- A rope guide tube crosses a cross-rod at the back of a quadcopter; this part joins the two.
- Datum: the tube's axis, with the crossing point as origin.
- Guide tube: nylon, 8 mm outside, straight for 57 mm on one side of the crossing and 7.5 mm on the other, where a bend of 30 mm radius begins. It must come off for service.
- Rod: aluminium tube, 6 mm outside, square to the guide tube, its axis 8.5 mm away. It is free at one end when this part goes on, and the part stays on it for good.
- Load: up to 13 N in any direction when the rope snags, also along the rod.
- Indoors. 10 needed a year.

Only 1.5 mm separates the two tubes, and they cross at right angles, which makes an awkward shape to machine. Printed in PA12 powder it is one small piece with no tool.

A sleeve 14 mm long and 8.5 mm outside slides along the rod and is bonded there. Its bore is 6.3 mm, so it goes on as printed and leaves a film of epoxy. The bond covers about 260 mm², so 13 N along the rod is only 0.05 MPa.

Across the sleeve lies a rest 16 mm long with a groove 0.8 mm deep, which keeps the guide tube from rolling sideways. The length comes from two 2.5 mm cable ties, cut for service. One sits on each side of the sleeve, 6 mm from the middle, clearing the sleeve by 0.5 mm and staying 0.75 mm inside the rest's end. The bend shifts the tube under 0.01 mm there. The rest's back edges are rounded to 1 mm for the ties.

The part in CadQuery (millimetres):

```python
"""Tube saddle. Its origin lies on the guide tube's axis. Its sleeve is bonded on the back rod, and the tube is tied into its groove on each side of the rod."""

import cadquery as cq

SINTERED_GLUE = 0.3  # play on the diameter for epoxy in a sintered bore, which is slid along its rod as printed
GROOVE = 0.8  # depth of the guide tube's groove in the rest
GUIDE_D = 8
CROSSING_GAP = 8.5
CROSSING_SLEEVE = (8.5, 14)
CROSSING_REST = (6, 16)
BACK_ROD_D = 6


def rest(d, back, length):
    return (
        cq.Workplane("XY", origin=(d / 2 - GROOVE, 0, 0))
        .box(back - d / 2 + GROOVE, d, length, centered=(False, True, True))
        .edges("|Z and >X")
        .fillet(1)
    )


(sleeve_d, sleeve_l), (back, length) = CROSSING_SLEEVE, CROSSING_REST
on_rod = cq.Workplane("XZ", origin=(CROSSING_GAP, 0, 0))
sleeve = on_rod.circle(sleeve_d / 2).extrude(sleeve_l / 2, both=True)
bore = on_rod.circle((BACK_ROD_D + SINTERED_GLUE) / 2).extrude(sleeve_l / 2, both=True)
guide = cq.Workplane("XY").cylinder(length, GUIDE_D / 2)

result = rest(GUIDE_D, back, length).union(sleeve).cut(bore).cut(guide)
```
